When a warehouse robot backs into a rack, its stop button, switch and fuses must not take the blow. They sit on an upright panel with its face at x -226 (x forward from the drive axle), stand out to x -248, and reach up to z 194. The panel is bolted on after the guards are welded; its foot lies on the deck from x -226 to -186, and out to y ±67. One guard goes on each side of them, at y ±72, on a 4 mm steel deck whose top is at z 127 and whose edge there is at x -252.8. The deck has a slot of 16.4 x 4.4 mm for it, lengthwise, centred at x -219. The robot can lean on an obstacle with 230 N. 800 guards a year, welded by hand.

The guard has to be the first thing above the deck that touches a rack, without adding to the robot's length. Its rear edge is therefore at x -252: 4 mm behind the button and just inside the deck's edge. Its top, at z 200, is above every control on the panel's face.

A 4 mm S235 plate on edge, laser cut, is stiff in the direction of the blow. 230 N at the top gives 17 N m on a 66 mm long foot, only 6 MPa. The same force from the side would give 95 MPa, still below yield.

The front edge slopes down from the panel's face to a low toe, which keeps the foot long. A 16 mm tab drops into the slot and places the guard for welding. It is 3.5 mm deep, so it does not stand out below the deck. The panel's foot comes within 3 mm of the guard's inner face, too close for a 4 mm fillet, so the inner weld stays behind the panel's face, between x -252 and -226; the outer one may run along the whole foot. Exposed corners have 6 mm radii.

CAD program (CadQuery, mm):

```python
"""Tail guard. One stands on each side of the switch panel and reaches further back than any control, so that steel meets what the robot backs into.

Drawn about its own middle plane, at y 0; on the robot that plane stands at y 72 and at y -72.
"""

import cadquery as cq

PLATE = 4
DECK = 127
SIDE_TAB_W = 16
PANEL_X = -226
GUARD_XS = (-252, -186)
GUARD_TOP = 200

rear, front = GUARD_XS
tab = (
    cq.Workplane("XZ")
    .center((rear + front) / 2, DECK)
    .rect(SIDE_TAB_W, 2 * (PLATE - 0.5))
    .extrude(PLATE / 2, both=True)
)

result = (
    cq.Workplane("XZ")
    .polyline([(rear, DECK), (front, DECK), (front, DECK + 12), (PANEL_X, GUARD_TOP), (rear, GUARD_TOP)])
    .close()
    .extrude(PLATE / 2, both=True)
    .edges("|Y")
    .edges("not <Z")
    .fillet(6)
    .union(tab)
)
```
